This piece cushions heel strike in an artificial foot: it hangs under a flat steel face and stands on the floor of a foam shell 34 mm lower, where 1,230 N pushes up 36 mm behind the leg tube's axis at every step. Measured from that axis, the flat face runs back to 32 mm, two M6 bolts with 10 mm heads come up into it from below at 23 mm back and 9.5 mm to each side, and the room ahead is free for 25 mm; the shell's hollow is 48.6 mm wide and ends 46.3 mm back with 18 mm corners, where a lip hooks over the lowest 4.3 mm. It gets damp with sweat, and 4,000 are needed a year.

The load wants a spring that closes vertically in 34 mm of height, so I bend one strip into a C, open to the rear. The bow lies 10 mm ahead of the axis, which gives the load a lever of 44 mm to the middle of the strip. In a section 48 × 4 mm that makes 1,230 × 44 / 128 = 423 MPa, before the bend's own stress rise. That calls for spring-tempered 42CrMo4, polished against fatigue and coated against damp.

It is laser-cut from annealed strip and bent soft, round an inner radius of 10 mm, then hardened. The upper leg has two 6.4 mm bolt holes. Below them the lower leg has 11 mm holes, so that the 10 mm heads and the key pass through. The lower leg runs back to 46 mm, and its 18 mm corners follow the shell's hollow. Its 4 mm thickness fits under the lip.

The model, in OpenSCAD:

```openscad
// Heel spring. The origin lies on the leg tube's axis at the ground, with y backward and z up: the shell's floor is at z = 25, the flat steel face at z = 59.

$fn = 96;

eps = 0.01;
SIDES = [-1, 1];
ANKLE_Z = 73;  // top of the plate that the bolts screw into
INSOLE = 20;
SHELL_SOLE_T = 5;
SHELL_FLOOR = INSOLE + SHELL_SOLE_T;
PLATE_BACK = 31;
PLATE_R = 9;
PLATE_T = 8;
FOOT_BOLT_HOLE = 6.4;
FOOT_BOLT_WAY = 11;
FOOT_BOLTS = [for (side = SIDES) [side * 9.5, 23]];
SPRING_TOP = ANKLE_Z - PLATE_T;
ROOT_T = 6;
HEEL_W = 48;
HEEL_T = 4;
HEEL_BOW = -10;
HEEL_BEND_R = 10;
HEEL_TIP = 46;
HEEL_TIP_R = 18;

top = SPRING_TOP - ROOT_T;
middle = (top + SHELL_FLOOR) / 2;

module heel_leg_plan(back, radius) {
    hull() {
        translate([-HEEL_W / 2, HEEL_BOW])
            square([HEEL_W, 1]);
        for (side = SIDES)
            translate([side * (HEEL_W / 2 - radius), back - radius])
                circle(radius);
    }
}

// The bend's outline in y and z; an inset one runs out past the tip.
module bend_outline(inset) {
    radius = HEEL_BEND_R + HEEL_T - inset;
    low = SHELL_FLOOR + inset;
    high = top - inset;
    hull() {
        for (z = [low + radius, high - radius])
            translate([HEEL_BOW + inset + radius, z])
                circle(radius);
        translate([HEEL_TIP + inset - 1, low])
            square([1, high - low]);
    }
}

module side_profile() {
    difference() {
        bend_outline(0);
        bend_outline(HEEL_T);
    }
}

difference() {
    intersection() {
        rotate([90, 0, 90])
            linear_extrude(2 * HEEL_W, center = true)
                side_profile();
        union() {
            // the upper leg's plan lies within the lower one's
            linear_extrude(top + 1)
                heel_leg_plan(PLATE_BACK, PLATE_R);
            linear_extrude(middle)
                heel_leg_plan(HEEL_TIP, HEEL_TIP_R);
        }
    }
    for (p = FOOT_BOLTS) {
        translate([p[0], p[1], top - HEEL_T - eps])
            cylinder(d = FOOT_BOLT_HOLE, h = HEEL_T + 2 * eps);
        translate([p[0], p[1], SHELL_FLOOR - eps])
            cylinder(d = FOOT_BOLT_WAY, h = HEEL_T + 2 * eps);  // lets bolt and key through
    }
}
```
